Under a drone's centre plate hangs a tray for a 3.6 kg battery, 217 × 120 × 65 mm with edges rounded to 4 mm, which slides in from the tail and must survive 5 g landings; 300 a year. From the centre of the plate's underside, x forward, the tray meets M4 nuts at (±50, ±103), a pack centred at x = −11 with 6 mm foam at both ends, a tail door hinged on 2 mm pins at x = −124, 73 mm down, with 8 mm lugs at y = ±39.7, and a 32 × 72 mm camera plate at x = 123, its face 73 mm down, 1 mm proud of the belly. It is fitted after the legs, whose 42 mm wide sockets begin 72 mm to each side, it must clear folded arms hanging 156 mm out, 154 mm just under the plate, at ±30° and ±150°, and the bay needs air and must drain rain.

At 5 g the pack weighs 177 N. It sits 11 mm toward the tail, so each rear screw takes about 54 N. A ribbed shell in glass-filled nylon with 2 mm walls suits that, and moulding makes the box, wings and hinge lugs in one piece.

The box is 72 mm deep and open at the tail, where the door takes over. A cross wall at x = 102 stops the pack 4.5 mm beyond its front end, so foam there is squeezed when the door shuts.

Wings carry the screws out to the nuts, in tapered wells that a driver reaches from below. Each leg gets a 46 mm wide bay open to the side, so the tray lifts straight up past it. The flanks that face the folded arms stay about 150 mm out, 6 mm clear of them, and 4 mm just under the plate.

Thirteen slots along each lower edge and five in the nose let air in and water out. A 33 × 73 mm opening clears the camera plate.

The model, in CadQuery:

```python
"""Belly tray. z counts from the level of the arm tubes; the plate's underside lies at SEAM_Z, 21 mm below it."""

import math
import cadquery as cq

RIM = [(174, 51), (144, 51), (114, 102), (44, 119), (31, 150)]
RIM_ROUND = 7
WALL = 2
DRAFT = 1
INSIDE_R = WALL / 2  # inside corners of the mouldings
LOWER_T = 3
FLOOR_Z = -18
SEAM_Z = FLOOR_Z - LOWER_T
TRAY_Z, TRAY_CHAMFER = -93, 6
KNEE_Z = TRAY_Z + TRAY_CHAMFER
BOX_TOP = [*RIM[:2], (134, 68)]
BOX_FOOT = [(148, 40), (136, 51), (129, 65)]
WING_TOP = [(62, 50), *RIM[2:]]
WING_FOOT = [(40, 35), (59, 62), (27, 70), (19, 84)]
LEG_BAY_W, LEG_BAY_Y = 46, 68.5
RIB_X, RIB_PITCH, RIB_COUNT, RIB_W = 100, 11, 5, 3
RIB_TIP, RIB_DRAFT = 1.6, 0.6  # of the cross walls inside
LEDGE_TOP, LEDGE_FOOT, LEDGE_Z = [(107, 81)], [(104, 78)], -39  # over the ribs
VENT_PITCH, VENT_L, VENT_W, SIDE_VENTS, END_VENTS = 14, 9, 3, 13, 5  # slots along the bottom chamfer
TRAY_SCREW_AT = (50, 103)
DOOR_X = -124
DOOR_Z = TRAY_Z - 1.2
DOOR_GAP = 0.4
LUG_R, LUG_W, LUG_PLAY, TRAY_LUG_Y, DOOR_PIN_D = 3, 8, 0.3, 48, 2
DOOR_LUG_Y = TRAY_LUG_Y - LUG_W - LUG_PLAY
PAYLOAD_X = 123
PAYLOAD_SIZE = (32, 72, 8)
BATTERY_X = -11
BULKHEAD_X = 2 * BATTERY_X - DOOR_X
M4_CLEAR = 4.5


def slope(degrees):
    return math.tan(math.radians(degrees))


def quartered(points):
    """A closed outline, or four copies of a place, from its first quarter."""
    half = [*points, *[(-x, y) for x, y in reversed(points)]]
    return half + [(-x, -y) for x, y in half]


def outline(quarter, z, inset=0.0, radius=RIM_ROUND):
    """A body outline with rounded corners at height z, drawn in by inset."""
    plan = cq.Wire.makePolygon([(x, y, z) for x, y in quartered(quarter)], close=True)
    if inset:
        plan = plan.offset2D(-inset, "intersection")[0]
    return plan.fillet2D(max(radius - inset / 2, 3), plan.Vertices())


def ruled_loft(*outlines):
    return cq.Workplane(obj=cq.Solid.makeLoft(list(outlines), True)).clean()


def belly_box(wall=0):
    """The battery box from nose to tail as one solid; with a wall, the room inside it."""
    box = ruled_loft(
        outline(BOX_TOP, SEAM_Z, wall),
        outline(BOX_FOOT, KNEE_Z + wall / 2, wall),
        outline(BOX_FOOT, TRAY_Z + wall, TRAY_CHAMFER + wall / 2),
    )
    if wall:
        box = box.edges("<Z").fillet(WALL)
    return box


def battery_bay(start, end, wall=0):
    """The straight part of the box from one x to another; with a wall, the room inside it."""
    top, foot = BOX_TOP[-1][1], BOX_FOOT[-1][1]
    side = [(foot - TRAY_CHAMFER - wall / 2, TRAY_Z + wall), (foot - wall, KNEE_Z + wall / 2), (top - wall, SEAM_Z)]
    bay = (
        cq.Workplane("YZ", origin=(start, 0, 0))
        .polyline([*side, *[(-y, z) for y, z in reversed(side)]])
        .close()
        .extrude(end - start)
    )
    if wall:
        bay = bay.edges("|X and (not >Z)").fillet(WALL)
    return bay


def leg_bays(wall):
    """A bay for each leg, open to the side so that the tray drops past it."""

    def plan(grow):
        return cq.Sketch().rect(LEG_BAY_W + 2 * grow, 100 + 2 * grow).vertices().fillet(2 + grow)

    depth = SEAM_Z - TRAY_Z
    bay = (
        cq.Workplane("XY", origin=(0, 0, SEAM_Z))
        .placeSketch(plan(wall), plan(wall + depth * slope(2)).moved(cq.Location((0, 0, -depth))))
        .loft()
        .val()
    )
    y = LEG_BAY_Y + 50
    return cq.Workplane("XY").pushPoints([(0, -y), (0, y)]).eachpoint(lambda at: bay.moved(at))


def screw_wells(wall):
    height = 32
    return cq.Workplane("XY").newObject(
        [
            cq.Solid.makeCone(
                5 + wall, 4.3 + wall, height, pnt=cq.Vector(math.hypot(x, y), 0, SEAM_Z - WALL + wall - height)
            ).rotate(cq.Vector(0, 0, 0), cq.Vector(0, 0, 1), math.degrees(math.atan2(y, x)))
            for x, y in quartered([TRAY_SCREW_AT])
        ]
    )


def new_corners(body, *parts, top=SEAM_Z):
    """The edges below that height that the body has where its parts meet, and none of the parts has itself."""
    old = cq.Compound.makeCompound([edge for part in parts for edge in part.edges().vals()])

    def is_new(edge):
        if not TRAY_Z <= edge.Center().z <= top - 0.1:
            return False
        return old.distance(cq.Vertex.makeVertex(*edge.positionAt(0.5).toTuple())) > 1e-3

    return body.edges().filter(is_new)


def belly_wings(wall=0):
    """A wing to each side; with a wall, the room inside them."""
    wings = ruled_loft(
        outline(WING_TOP, SEAM_Z, 1.5 * wall),
        outline(WING_FOOT, KNEE_Z + 1 + wall, 0.75 * wall),
    )
    if wall:
        wings = wings.edges("<Z").fillet(WALL)
    for hollow in (screw_wells(wall), leg_bays(wall)):
        before, wings = wings, wings.cut(hollow)
        if wall:
            wings = new_corners(wings, before, hollow).fillet(INSIDE_R)
    return wings


def belly_ledge(wall=0):
    """The ledge over the ribs; with a wall, the room inside it."""
    ledge = ruled_loft(outline(LEDGE_TOP, SEAM_Z, wall), outline(LEDGE_FOOT, LEDGE_Z + wall, wall))
    if wall:
        ledge = ledge.edges("<Z").fillet(INSIDE_R)
    return ledge.cut(leg_bays(wall))


def tray_body():
    """The belly as one solid."""
    body = belly_box()
    for bulge in (belly_wings(), belly_ledge()):
        before, body = body, body.union(bulge)
        body = new_corners(body, before, bulge).fillet(INSIDE_R)

    # ribs under the corner arms
    depth = SEAM_Z - KNEE_Z - 2
    narrowing = 2 * depth * slope(0.7)
    rib = (
        cq.Workplane("XY", origin=(0, 0, SEAM_Z))
        .rect(RIB_W, 7)
        .workplane(offset=-depth)
        .rect(RIB_W - narrowing, 7 - narrowing)
        .loft()
        .val()
    )
    places = [
        (x + (i - (RIB_COUNT - 1) / 2) * RIB_PITCH, y)
        for x, y in quartered([(RIB_X, BOX_TOP[-1][1] - 1)])
        for i in range(RIB_COUNT)
    ]
    return body.union(cq.Workplane("XY").pushPoints(places).eachpoint(lambda at: rib.moved(at)))


def door_seam(side):
    """The plane in which the tray (1) or the door (-1) ends; it faces that piece."""
    return cq.Plane((DOOR_X + side * DOOR_GAP / 2, 0, TRAY_Z), (0, 1, 0), (side, 0, side * slope(RIB_DRAFT)))


def cross_wall(x, side, top):
    """A drafted wall across the belly: its face rises from x."""
    lean = (top - TRAY_Z) * slope(RIB_DRAFT)
    corners = ((0, TRAY_Z), (RIB_TIP + 2 * lean, TRAY_Z), (RIB_TIP + lean, top), (lean, top))
    return (
        cq.Workplane("XZ")
        .polyline([(x + side * aside, z) for aside, z in corners])
        .close()
        .extrude(RIM[-1][1], both=True)
    )


def hinge_lugs(y, side):
    """The two lugs of the tray (1) or the door (-1), before they are drilled."""
    lug = (
        cq.Workplane(cq.Plane((DOOR_X, y, DOOR_Z), (side, 0, 0), (0, -side, 0)))
        .circle(LUG_R)
        .extrude(LUG_W / 2, both=True)
        .polyline([(0, 0), (LUG_R, 0), (LUG_R + 0.3, WALL), (0, WALL)])
        .close()
        .extrude(LUG_W / 2, both=True)
    )
    return lug.union(lug.mirror("XZ"))


def belly_openings(side, other_lug_y):
    """What tray (1) and door (-1) both have: vents in the chamfer of the end, and notches for the other's lugs."""
    vents = (
        cq.Workplane("XY", origin=(side * (BOX_FOOT[0][0] - TRAY_CHAMFER + 2), 0, TRAY_Z))
        .rarray(1, VENT_PITCH, 1, END_VENTS)
        .slot2D(VENT_L, VENT_W, 90)
        .extrude(TRAY_CHAMFER + WALL, taper=DRAFT)
    )
    notches = (
        cq.Workplane("XY", origin=(DOOR_X, 0, DOOR_Z))
        .pushPoints([(0, other_lug_y), (0, -other_lug_y)])
        .box(3 * LUG_R, LUG_W + 2 * LUG_PLAY, LUG_R + 1, centered=(True, True, False))
    )
    return vents.union(notches)


def tray_room():
    """The room inside the tray, which runs on past its open end."""
    bulkhead, middle = cross_wall(BULKHEAD_X, 1, SEAM_Z - 12), BULKHEAD_X + RIB_TIP
    nose = cq.Workplane("YZ", origin=(middle, 0, 0)).rect(400, 400).extrude(200)
    before = belly_box(WALL).intersect(nose).union(battery_bay(-RIM[0][0], middle, WALL))
    room = before.cut(bulkhead)
    room = new_corners(room, before, bulkhead, top=LEDGE_Z).fillet(INSIDE_R)
    return room.union(belly_wings(WALL)).union(belly_ledge(WALL).cut(bulkhead))


def tray_holes():
    side_vents = (
        cq.Workplane("XY", origin=(0, 0, TRAY_Z))
        .rarray(VENT_PITCH, 2 * (BOX_FOOT[-1][1] - TRAY_CHAMFER + 2), SIDE_VENTS, 2)
        .slot2D(VENT_L, VENT_W)
        .extrude(TRAY_CHAMFER + WALL, taper=DRAFT)
    )
    payload = (
        cq.Workplane("XY", origin=(PAYLOAD_X, 0, TRAY_Z))
        .rect(PAYLOAD_SIZE[0] + 1, PAYLOAD_SIZE[1] + 1)
        .extrude(WALL)
        .edges("|Z")
        .fillet(5.5)
    )
    screws = (
        cq.Workplane("XY", origin=(0, 0, SEAM_Z))
        .pushPoints(quartered([TRAY_SCREW_AT]))
        .circle(M4_CLEAR / 2)
        .extrude(-WALL)
    )
    return belly_openings(1, DOOR_LUG_Y).union(side_vents).union(payload).union(screws)


beyond_seam = cq.Workplane(door_seam(1)).rect(400, 400).extrude(-100)
hinge_pin = (
    cq.Workplane("XZ", origin=(DOOR_X, 0, DOOR_Z))
    .circle(DOOR_PIN_D / 2)
    .extrude(3 * TRAY_LUG_Y / 2, both=True)
)

tray = (
    tray_body()
    .cut(tray_room())
    .cut(beyond_seam)
    .cut(tray_holes())
    .union(hinge_lugs(TRAY_LUG_Y, 1))
    .cut(hinge_pin)
)

result = tray
```
